Below a vacuum pump's blades, four plain discs drag gas along grooves in three fixed plates between them; the rotor is one piece, so each plate comes in two halves, and this part is one half. The discs are 110 mm across, 2.5 mm thick and 9.5 mm apart in pitch on a 44 mm hub, turn clockwise seen from above at 60,000 rpm and can shift 0.15 mm up or down; gas has to run inward over each plate and outward beneath it. The plates stand on a ring-shaped seat, level with the middle of the lowest disc's thickness and 118 mm inside, within a 134 mm bore and over four M3 threads on a 125 mm circle, pass on an estimated 77 W of gas friction between them and must not lift when air rushes in; at six halves a pump, 12,000 are needed a year.

Between two discs there are 9.5 - 2.5 = 7 mm. A 6 mm plate leaves running gaps of 0.5 mm, against 0.15 mm of rotor travel. The rim is 9.5 mm high, equal to the pitch, so the plates stack directly, and M3 screws through its 3.4 mm holes hold all three down.

Each face has six spiral grooves, 8 mm wide and 1.4 mm deep, about 75 mm long across the plate. A web of 3.2 mm remains between opposite grooves. They start 2 mm beyond the disc's edge and open into the 54 mm bore, where gas passes down around the hub. The lower face has the same spiral turned over, so the same rotation drives gas outward there.

The pattern repeats every 60 degrees, so one half fits both sides of every plate. It is milled from 6061 plate, which conducts the friction heat out to the rim; the grooves are wide enough for a sturdy cutter.

The part in build123d (millimetres):

```python
"""Drag stator."""

import math
from build123d import *

DRAG_ROOM = 118
DISC_PITCH = 9.5
DRAG, DRAG_T, DRAG_BORE, SPIRALS, SPIRAL_WIDE, SPIRAL_DEEP = 133.2, 6, 54, 6, 8, 1.4
DRAG_CIRCLE = 125
DRAG_HOLE = 3.4


def polar(r, angle):
    return r * math.cos(math.radians(angle)), r * math.sin(math.radians(angle))


def below(z, x=0, y=0):
    """A place on an underside, looking down."""
    return Location((x, y, z), (180, 0, 0))


def section(*corners):
    """Half section of a turned piece from its corners: (diameter, height) or (diameter, height, chamfer)."""
    points = [Vector(c[0] / 2, c[1]) for c in corners]
    outline = []
    for before, p, after, corner in zip(points[-1:] + points, points, points[1:] + points[:1], corners):
        outline += [p + (q - p).normalized() * corner[2] for q in (before, after)] if corner[2:] else [p]
    with BuildSketch(Plane.XZ) as half:
        Polygon(*outline, align=None)
    return half.sketch.face()


def drag_stator_section():
    rim, plate = DISC_PITCH / 2, DRAG_T / 2
    return section((DRAG_ROOM, -rim), (DRAG, -rim), (DRAG, rim), (DRAG_ROOM, rim),
                   (DRAG_ROOM, plate), (DRAG_BORE, plate), (DRAG_BORE, -plate), (DRAG_ROOM, -plate))


def spiral():
    """One drag channel: it pumps inward on the upper face and, turned over, outward on the lower."""
    with BuildSketch() as channel:
        SlotArc(Edge.make_three_point_arc(polar(53, 0), polar(40, -55), polar(21, -130)), SPIRAL_WIDE)
    return channel.sketch


channel = spiral()
with BuildPart() as half:
    revolve(drag_stator_section())
    with BuildSketch(Pos(Z=DRAG_T / 2), below(-DRAG_T / 2)), PolarLocations(0, SPIRALS):
        add(channel)
    extrude(amount=-SPIRAL_DEEP, mode=Mode.SUBTRACT)
    with PolarLocations(DRAG_CIRCLE / 2, 4, 45):
        Hole(DRAG_HOLE / 2)
    split(bisect_by=Plane.ZX)

result = half.part
```
